Fixed half of the joint between a laptop stand's top and one leg. 200,000 a year; the same piece serves left and right.

- Datum: joint axis and the rim plane facing the leg. Depths run inward from the rim, heights outward.
- The top's underside lies 20.5 mm above the axis, and its front edge 35 mm ahead. M4 studs hang from it at ±25 mm, depth 10, and at 0, depth 28. Each takes a steel sleeve 6 mm across and 7 mm long, with a 9 mm head.
- The leg's head turns on the rim: ring radius 19.3, spigot radius 17.8, 1.3 deep.
- A sliding gear locks the joint: 24 teeth, 2.4 mm wide at radius 14.8, 1.5 at 16.3. Its inner end moves from depth 6.7 to 11. Its bore is 9.4 mm, 8.4 across flats. The flats face front and rear, each in line with a tooth.
- Its return spring is 11.1 mm outside, 9.3 inside.
- A retaining disc sits at height 2.5, with a hole of 8.2 × 4.1 mm, its long side parallel to the gear's flats. A button's legs reach through slots in the disc into slots in the gear, so the two must line up. A 3.9 × 16 mm tapping screw seats at height 4.5.
- Torque: 16 N·m.

This piece must hold 16 N·m, guide a sliding gear and bolt to thin sheet. I mould it in PA6-GF30, which is stiff and lets the teeth, post and flange come from one tool; a slide forms the cup.

The flange is 70 mm long, so the outer studs stand 50 mm apart and share the moment at roughly 16 N·m / 50 mm = 320 N. It is 7 mm thick, the length of the sleeves, so the nuts clamp steel and the sleeves' heads hold the plastic.

The cup is 11 mm deep, and its floor ends the gear's stroke. A 9 mm post with two flats keys the gear and carries the screw in a 3.3 mm pilot. Two lugs on the post's end key the retaining disc. A rebate 1.5 mm deep centres the leg's spigot, with 0.2 mm left under it.

Pockets open toward the sheet, where they don't show, and keep most walls near 2 to 2.5 mm. The cup's wall is 3 mm, or 4.5 mm through a tooth, and the flange has solid spots about 4 mm across at its sloped end and up to 6 mm beside the outer studs.

The model, in FreeCAD:

```python
"""Tray hub: the joint's fixed half, on a ribbed flange whose front is flush with the front edge of the tray, the stand's top.
The origin is on the joint axis, in the rim plane; +y is toward the tray, and +z runs inward from the rim."""

import math
import FreeCAD as App
import Part
from FreeCAD import Vector

DRAFT, FINE_DRAFT = 1, 0.5  # the fine one on the teeth, post, lugs, pilot and stud holes
PLAY, PIVOT_PLAY, GAP = 0.2, 0.3, 0.5  # between mouldings; on a pivot's diameter; between pieces that pass each other
HUB_R = 19.5
HUB_T = 13.7
TEETH, ROOT_R, TIP_R, TOOTH_ROOT, TOOTH_TIP = 24, 14.8, 16.3, 2.4, 1.5
FLANK_PLAY = 0.07
GEAR_WEB = 1.5
STROKE = 4.3
CUP_DEPTH, SPIGOT_R, REBATE, WALL = 11, 17.8, 1.5, 2
POST_D, POST_FLATS, PILOT_D, PILOT_FLOOR = 9, 8, 3.3, 1.5
LUG_W, LUG_T, LUG_Y, LUG_H = 3.9, 1.8, 3.1, 1.7
MOUTH = PLAY - REBATE  # heights from the cup's rim, toward -z, locked; here the teeth in the leg's head begin and the gear is widest
PUSH = MOUTH + GEAR_WEB
WEB_TOP = PUSH + PIVOT_PLAY + WALL
POST_TOP = WEB_TOP - GAP
TRAY_FRONT = 35
TRAY_RISE = 20.5
HUB_L, HUB_WALL, CORNER_DEPTH = 22, 2.5, 9.5
FLANGE_W, FLANGE_T, FLANGE_FROM, FLANGE_TO, FLANGE_SLOPE = 2 * TRAY_FRONT, 7, 3, 39, 6
STUD_X = 25
STUD_OUTER = 10
STUD_INNER = 28
BUSH_D = 6
STUD_BOSS = 10
HUB_STUDS = [(-STUD_X, STUD_OUTER), (STUD_X, STUD_OUTER), (0, STUD_INNER)]

O, X, Y, Z = Vector(0, 0, 0), Vector(1, 0, 0), Vector(0, 1, 0), Vector(0, 0, 1)


def inset(length, draft):
    """How far a drafted wall leans over a length."""
    return length * math.tan(math.radians(draft))


def rounded_wire(width, height, radius, centre, z):
    a, b = width / 2 - radius, height / 2 - radius
    corners = [(a, b), (-a, b), (-a, -b), (a, -b)]
    arcs = [
        Part.makeCircle(radius, Vector(centre[0] + dx, centre[1] + dy, z), Z, 90 * i, 90 * i + 90)
        for i, (dx, dy) in enumerate(corners)
    ]
    edges = []
    for arc, following in zip(arcs, arcs[1:] + arcs[:1]):
        start, end = arc.valueAt(arc.LastParameter), following.valueAt(following.FirstParameter)
        edges += [arc, Part.makeLine(start, end)]
    return Part.Wire(edges)


def rounded(width, height, radius, centres, depth, draft, frame):
    """Equal drafted blocks with rounded corners, one at each centre, along the frame's z."""
    d = inset(depth, draft)
    blocks = []
    for centre in centres:
        wide = rounded_wire(width, height, radius, centre, 0)
        narrow = rounded_wire(width - 2 * d, height - 2 * d, radius - d, centre, depth)
        block = Part.makeLoft([wide, narrow], True, True)
        block.Placement = frame
        blocks.append(block)
    return blocks


def flipped(point):
    return Vector(point.x, -point.y, point.z)


def all_round(shapes):
    """One tooth's faces or edges, repeated in order round the axis."""
    return [shape.rotated(O, Z, 360 * i / TEETH) for i in range(TEETH) for shape in shapes]


def teeth(flank=0, tip=0):
    """The toothed bore: the gear's outline, grown by the play at its flanks and at its tips and roots, and drafted."""
    slope = (TOOTH_ROOT - TOOTH_TIP) / 2 / (TIP_R - ROOT_R)
    land = TOOTH_TIP / 2 + flank - slope * tip
    root_r, tip_r = ROOT_R + tip, TIP_R + tip
    # where a flank meets the root circle
    axis = TOOTH_ROOT / 2 + flank + slope * ROOT_R
    x = (axis * slope + math.sqrt((1 + slope**2) * root_r**2 - axis**2)) / (1 + slope**2)
    foot = axis - slope * x

    d = inset(CUP_DEPTH - REBATE, FINE_DRAFT)
    stretch = math.sqrt(1 + slope**2)
    half = math.atan2(foot, x)
    root_angle, flank_angle = math.degrees(half), math.degrees(math.atan2(1, slope))
    upper_foot = Vector(x, foot, REBATE)
    upper_tip = Vector(tip_r, land, REBATE)
    lower_foot = Vector(x - d * slope / stretch, foot - d / stretch, CUP_DEPTH)
    lower_tip = Vector(tip_r - d, land + slope * d - d * stretch, CUP_DEPTH)
    lower_root = Vector((root_r - d) * math.cos(half), (root_r - d) * math.sin(half), CUP_DEPTH)

    side = Part.Face(Part.makePolygon([upper_foot, upper_tip, lower_tip, lower_foot, upper_foot]))
    end = Part.Face(Part.makePolygon([upper_tip, flipped(upper_tip), flipped(lower_tip), lower_tip, upper_tip]))
    # the draft rounds the corner at the foot, from nothing at the rebate
    edge = Part.makeLine(upper_foot, lower_root)
    corner = edge.revolve(upper_foot, Z, flank_angle - root_angle)
    root = edge.revolve(O, Z, 360 / TEETH - 2 * root_angle)
    walls = [side, corner, side.mirror(O, Y), corner.mirror(O, Y), end, root]

    upper = Part.makePolygon([flipped(upper_foot), flipped(upper_tip), upper_tip, upper_foot]).Edges
    upper.append(Part.makeCircle(root_r, Vector(0, 0, REBATE), Z, root_angle, 360 / TEETH - root_angle))

    centre = Vector(x, foot, CUP_DEPTH)
    lower = [Part.makeCircle(d, flipped(centre), Z, 180 - flank_angle, 180 - root_angle)]
    lower += Part.makePolygon([flipped(lower_foot), flipped(lower_tip), lower_tip, lower_foot]).Edges
    lower.append(Part.makeCircle(d, centre, Z, 180 + root_angle, 180 + flank_angle))
    lower.append(Part.makeCircle(root_r - d, Vector(0, 0, CUP_DEPTH), Z, root_angle, 360 / TEETH - root_angle))

    caps = [Part.Face(Part.Wire(all_round(edges))) for edges in (upper, lower)]
    return Part.makeSolid(Part.makeShell(all_round(walls) + caps))


def centre_post():
    """The flats key the gear, so that its slots lie under the retainer's."""
    length = CUP_DEPTH + POST_TOP
    d = inset(length, FINE_DRAFT)
    post = Part.makeCone(POST_D / 2 - d, POST_D / 2, length, Vector(0, 0, -POST_TOP))
    wide, narrow = POST_FLATS / 2, POST_FLATS / 2 - d
    outline = [(-wide, CUP_DEPTH), (wide, CUP_DEPTH), (narrow, -POST_TOP), (-narrow, -POST_TOP), (-wide, CUP_DEPTH)]
    flats = Part.Face(Part.makePolygon([Vector(x, -POST_D, z) for x, z in outline]))
    return post.common(flats.extrude(Vector(0, 2 * POST_D, 0)))


def cup(body):
    """Hollows a body into the joint's base: rebate, toothed bore, and centre post with two lugs that key the retainer."""
    rebate_r = SPIGOT_R + PIVOT_PLAY / 2
    rebate = Part.makeCone(rebate_r + inset(REBATE, DRAFT), rebate_r, REBATE)
    bore = teeth(FLANK_PLAY + STROKE * math.tan(math.radians(FINE_DRAFT)), PLAY)
    post = centre_post()
    post_end = App.Placement(Vector(0, 0, -POST_TOP), App.Rotation(X, 180))
    lugs = rounded(LUG_W, LUG_T, 0.6, [(0, -LUG_Y), (0, LUG_Y)], LUG_H, FINE_DRAFT, post_end)
    pilot_l = POST_TOP + HUB_T - PILOT_FLOOR
    pilot = Part.makeCone(PILOT_D / 2, PILOT_D / 2 - inset(pilot_l, FINE_DRAFT), pilot_l, Vector(0, 0, -POST_TOP))
    return body.cut(rebate).cut(bore).fuse(post).multiFuse(lugs).cut(pilot)


HUB_TOP = App.Placement(Vector(0, TRAY_RISE, 0), App.Rotation(X, 90))


def hub_pockets():
    """Open toward the tray: over and behind the cup, and in the flange round the bolts."""
    rib, side, rim, end, boss = HUB_WALL / 2, HUB_R - WALL, FLANGE_W / 2 - WALL, FLANGE_TO - FLANGE_SLOPE, STUD_BOSS / 2
    shallow = FLANGE_T - HUB_WALL
    rows = [(rib, side, HUB_WALL, CUP_DEPTH, CORNER_DEPTH), (rib, side, HUB_T, HUB_L - HUB_WALL, TRAY_RISE + HUB_R), (boss, side, HUB_L, end, shallow),
            (side + HUB_WALL, rim, STUD_OUTER + boss, end, shallow), (STUD_X + boss, rim, FLANGE_FROM + HUB_WALL, end, shallow)]
    pockets = []
    for left, right, near, far, depth in rows:
        x, y = (left + right) / 2, (near + far) / 2
        pockets += rounded(right - left, far - near, 0.8, [(-x, y), (x, y)], depth, DRAFT, HUB_TOP)
    housing = Part.makeCylinder(TIP_R + PLAY + WALL, HUB_T - 1)
    bounds = Part.makeCylinder(side, FLANGE_TO).fuse(
        Part.makeBox(FLANGE_W, TRAY_RISE, FLANGE_TO, Vector(-FLANGE_W / 2, 0, 0))
    )
    return pockets[0].multiFuse(pockets[1:]).cut(housing).common(bounds)


def across(points):
    """A prism right across the part, from its (y, z) outline."""
    outline = [Vector(-FLANGE_W, y, z) for y, z in points + points[:1]]
    return Part.Face(Part.makePolygon(outline)).extrude(Vector(2 * FLANGE_W, 0, 0))


under = TRAY_RISE - FLANGE_T
lean = math.tan(math.radians(DRAFT))
half_width = HUB_R + TRAY_RISE * lean
sides = Part.makePolygon(
    [Vector(HUB_R, 0, 0), Vector(half_width, TRAY_RISE, 0), Vector(-half_width, TRAY_RISE, 0), Vector(-HUB_R, 0, 0)]
)
round_end = Part.Arc(Vector(-HUB_R, 0, 0), Vector(0, -HUB_R, 0), Vector(HUB_R, 0, 0)).toShape()
hub = Part.Face(Part.Wire(sides.Edges + [round_end])).extrude(Vector(0, 0, HUB_L))
# draft on the hub's end, from the tray's face
hub = hub.cut(across([(TRAY_RISE, HUB_L), (-TRAY_RISE, HUB_L), (-TRAY_RISE, HUB_L - 2 * TRAY_RISE * lean)]))
flange = rounded(
    FLANGE_W, FLANGE_TO - FLANGE_FROM, 1, [(0, (FLANGE_FROM + FLANGE_TO) / 2)], FLANGE_T, DRAFT, HUB_TOP
)
hub = hub.fuse(flange[0])
hub = hub.cut(across([(under, FLANGE_TO - FLANGE_SLOPE), (under + FLANGE_SLOPE, FLANGE_TO), (under, FLANGE_TO)]))
hub = hub.cut(hub_pockets())
stud_r = (BUSH_D + PLAY) / 2
for x, z in HUB_STUDS:
    hub = hub.cut(
        Part.makeCone(stud_r, stud_r - inset(FLANGE_T, FINE_DRAFT), FLANGE_T, Vector(x, TRAY_RISE, z), Vector(0, -1, 0))
    )

result = cup(hub.removeSplitter()).removeSplitter()
Part.show(result)
```
